A spray gun of 13 kg, its centre of mass 150 mm ahead, bolts to this last turning part of a robot's wrist by ISO 9409-1-63-4-M6, while its hoses pass through a Ø36 bore. From the front of the last bearing's inner ring (Ø70 to Ø75) as zero, the driving gear ends at −0.15 mm with an O-ring of Ø66, a Ø45.96 pilot 2.5 mm high, eight M4 threads, 7 mm deep, on a Ø58 circle from 22.5°, and a 4 mm pin at 180°, 5.85 mm proud; a lip seal for Ø80 runs at 1.3 to 5.3 mm, and still screw heads on a Ø96 circle reach 8.5 mm. The axis is set to zero with a key in two notches, both 4 mm wide and at 90°: one in this part's face, one in the still ring round the seal. The drive gives up to 70 N m, paint mist and wash water surround it, and 300 are made a year.

The tool side follows the standard: four M6 on Ø63, a 6 mm pin hole and a Ø40 pilot. The M6 holes are threaded 8 mm and drilled 11 mm deep. In a flange 13 mm thick they stay blind, so nothing leaks past them, and the tool's face stands 4.5 mm clear of the still screw heads.

Eight M4 screws, sunk 7 mm, press the back onto the bearing's inner ring. At 2.6 kN each they hold 8 × 2.6 × 0.12 × 36 = 90 N m by friction. They sit 22.5° from the tool's holes, which leaves 5 mm of metal between. Beyond Ø75 the back is 0.5 mm lower, so only the inner ring is touched.

The Ø80 rim is the seal's track. C45 can be induction-hardened there, and the rim is then ground. The flange is turned and drilled, and after the grinding it is plated all over with 25 µm of chemical nickel. Blackening alone wouldn't keep wash water from rusting it, and rust on the track would wear the lip seal; much thinner nickel has pores that let water through to the steel. The model gives every size as plated. Before plating, the rim is therefore ground to Ø79.95, and the Ø40 and Ø46 pilot bores, the pin holes and the notch are cut 0.05 mm wider. The M6 threads are cut with taps 0.1 mm over size, since nickel on the flanks takes four times its thickness off the pitch diameter.

CAD program (build123d, mm):

```python
"""Tool flange. z points at the tool, from the crossing of the wrist's last two axes: the brief's zero lies at z = 36, the tool's face at z = 49."""

import math
from collections import namedtuple
from build123d import *

CLOSE_PLAY = 0.02  # on the diameter, where a bearing's outer ring slides into its seat
RING_GRIP = 0.012
ZERO_KEY = 4
ZERO_DEEP = 1.5
EDGE = 0.4  # turned edges
LEAD = 0.8  # mouths of milled seats
GASKET = 1
PITCH = {3: 0.5, 4: 0.7, 5: 0.8, 6: 1, 8: 1.25, 10: 1.5, 12: 1.75, 16: 2}
CLEAR = {3: 3.4, 4: 4.5, 5: 5.5, 6: 6.6, 8: 9, 10: 11, 12: 13.5, 16: 17.5}
SINK = {3: 6.5, 4: 8, 5: 10, 6: 11, 8: 15, 10: 18, 12: 20, 16: 26}
SECOND_END = 34
SEAL_LEAD = (0.55, 1.5)
TOOL_D, TOOL_FACE, TOOL_PCD, TOOL_PILOT = 80, 49, 63, 40  # ISO 9409-1-63-4-M6
HOSE_BORE, THIN_W, THIN_T = 36, 8, 8  # thin-section bearings: 8 wide, 8 in section
Thin = namedtuple("Thin", "r z0 out z1 seat nest")  # seat and nest: the radii that its inner ring is pressed onto and its outer ring slides into


def thin(bore, z):
    return Thin(bore / 2, z, bore / 2 + THIN_T, z + THIN_W, (bore + RING_GRIP) / 2, (bore + CLOSE_PLAY) / 2 + THIN_T)


J6_BEARING = thin(70, SECOND_END - 6)
LEDGE = 2.5
OUTPUT_PCD = 58
OUTPUT_PILOT = 46
UP, DOWN = Plane.XY, Plane((0, 0, 0), (1, 0, 0), (0, 0, -1))
Flat = namedtuple("Flat", "plane z box high")  # all that stands above z inside x0, x1, y0, y1
Bore = namedtuple("Bore", "plane floor top d at island lead", defaults=((0, 0), 0, None))  # lead: where its mouth is chamfered
Holes = namedtuple("Holes", "plane z points d depth kind", defaults=("drill",))  # drill, spot (flat floor), ream, tap, tap through, plug
Slot = namedtuple("Slot", "plane floor top start end w")  # along y, between the centres of its ends
Back = namedtuple("Back", "plane z w island")  # the far side of a flange, from the rim in to the island
Rebate = namedtuple("Rebate", "plane z outline")  # for a gasket, inside a cover's screws
Pocket = namedtuple("Pocket", "plane floor top outline")


def polar(r, angle):
    return r * math.cos(math.radians(angle)), r * math.sin(math.radians(angle))


def circle(pcd, count, start=0):
    return [polar(pcd / 2, start + 360 * k / count) for k in range(count)]


def block(x0, x1, y0, y1, z0, z1, plane=Plane.XY):
    return Solid.make_box(x1 - x0, y1 - y0, z1 - z0, Plane(plane.location * Pos(x0, y0, z0)))


def oblong(length, w):
    with BuildSketch(mode=Mode.PRIVATE) as s:
        SlotOverall(length, w, rotation=90)
    return s.face()


def pitch_of(holes):
    return 1 if holes.kind == "plug" else PITCH[holes.d]


def pilot_hole(holes):
    """Diameter and depth of the hole that is drilled for a tap or a reamer."""
    if holes.kind == "ream":
        return round(holes.d - 0.2, 1), holes.depth + 1
    return round((holes.d - pitch_of(holes)) * 10 + 0.01) / 10, holes.depth + (3 * pitch_of(holes) if holes.kind == "tap" else 0)


def removed(feature):
    f = feature
    if isinstance(f, Flat):
        return [block(*f.box, f.z, f.z + f.high, f.plane)]
    if isinstance(f, Slot):
        return [Solid.extrude(f.plane.location * Pos(0, (f.start + f.end) / 2, f.floor) * oblong(f.end - f.start + f.w, f.w), f.plane.z_dir * (f.top - f.floor))]
    if isinstance(f, Rebate):
        return [Solid.extrude(f.plane.location * Pos(0, 0, f.z - GASKET) * f.outline, f.plane.z_dir * 2 * GASKET)]
    if isinstance(f, Pocket):
        return [Solid.extrude(f.plane.location * Pos(0, 0, f.floor) * f.outline, f.plane.z_dir * (f.top - f.floor))]
    if isinstance(f, Back):
        return [f.plane.location * spun([(f.island / 2 + r, f.z - z) for r, z in ((0, 0), (20, 0), (20, f.w), (0, f.w))])]
    if isinstance(f, Bore):
        r = f.d / 2
        wall = [(r, f.top)] if f.lead is None else [(r, f.lead - LEAD), (r + LEAD, f.lead), (r + LEAD, f.lead + 0.2), (r, f.lead + 0.2), (r, f.top + 0.3)]
        outline = [(f.island / 2, f.floor), (r, f.floor), *wall, (f.island / 2, wall[-1][1])]
        return [f.plane.location * Pos(*f.at) * spun(outline)]
    outline = [(0, 0), (f.d / 2, 0), (f.d / 2, -f.depth), (0, -f.depth)]
    if f.kind in ("tap", "ream"):
        core, deep = pilot_hole(f)
        outline[3:] = [(core / 2, -f.depth), (core / 2, -deep), (0, -deep)]
    hole = spun(outline)
    return [f.plane.location * Pos(*p, f.z) * hole for p in f.points]


def zero_notch(plane, top, start, end):
    return Slot(plane, top - ZERO_DEEP, top, start, end, ZERO_KEY)


def machine(features):
    for feature in features:
        add(removed(feature), mode=Mode.SUBTRACT)


def section(outline):
    return Face(Wire.make_polygon([(r, 0, z) for r, z in outline]))


def spun(outline):
    return Solid.revolve(section(outline), 360, Axis.Z)


def broken(outline, edge=EDGE):
    """A turned outline with its square outer corners chamfered."""
    turn = sum(a[0] * b[1] - a[1] * b[0] for a, b in zip(outline, outline[1:] + outline[:1]))
    out = []
    for k, p in enumerate(outline):
        a, b = Vector(outline[k - 1]) - Vector(p), Vector(outline[(k + 1) % len(outline)]) - Vector(p)
        if p[0] and abs(a.dot(b)) < 1e-6 and b.cross(a).Z * turn > 0 and min(a.length, b.length) > 1.9 * edge:
            out += [(p[0] + v.X / v.length * edge, p[1] + v.Y / v.length * edge) for v in (a, b)]
        else:
            out.append(p)
    return out


def turn(outline, grooves=(), edge=EDGE):
    revolve(section(broken(outline, edge)), Axis.Z)
    for g in grooves:
        revolve(section([(g.floor, g.z0), (g.mouth, g.z0), (g.mouth, g.z1), (g.floor, g.z1)]), Axis.Z, mode=Mode.SUBTRACT)


def track_end(d, z):
    """The front end of a seal's track."""
    return [(d / 2, z - SEAL_LEAD[1]), (d / 2 - SEAL_LEAD[0], z)]


def sunk_holes(plane, top, seat, bottom, points, d):
    return [Holes(plane, top, points, SINK[d], top - seat, "spot"), Holes(plane, seat, points, CLEAR[d], seat - bottom)]


OUTPUT_SCREWS = circle(OUTPUT_PCD, 8, 22.5)
OUTPUT_DOWEL = [(-OUTPUT_PCD / 2, 0)]
TOOL_BACK, TOOL_SEAT = J6_BEARING.z1, TOOL_FACE - 7
TOOL_FLANGE = [(HOSE_BORE / 2, TOOL_BACK + 3), (OUTPUT_PILOT / 2, TOOL_BACK + 3), (OUTPUT_PILOT / 2, TOOL_BACK), (J6_BEARING.r + LEDGE, TOOL_BACK), (J6_BEARING.r + LEDGE, TOOL_BACK + 0.5), (TOOL_D / 2, TOOL_BACK + 0.5),
               *track_end(TOOL_D, TOOL_FACE), (TOOL_PILOT / 2, TOOL_FACE), (TOOL_PILOT / 2, TOOL_FACE - 6), (HOSE_BORE / 2, TOOL_FACE - 6)]
TOOL_HOLES = [*sunk_holes(UP, TOOL_FACE, TOOL_SEAT, TOOL_BACK, OUTPUT_SCREWS, 4), Holes(UP, TOOL_FACE, circle(TOOL_PCD, 4, 45), 6, 8, "tap"),
              Holes(UP, TOOL_FACE, [(TOOL_PCD / 2, 0)], 6, 8, "ream"), zero_notch(UP, TOOL_FACE, TOOL_D / 2 - 2, TOOL_D / 2 + 2), Holes(DOWN, -TOOL_BACK, OUTPUT_DOWEL, 4, 6.5, "ream")]

with BuildPart() as p:
    turn(TOOL_FLANGE)  # all sizes are those of the plated part, with 0.025 of chemical nickel on every face
    machine(TOOL_HOLES)

result = p.part
```
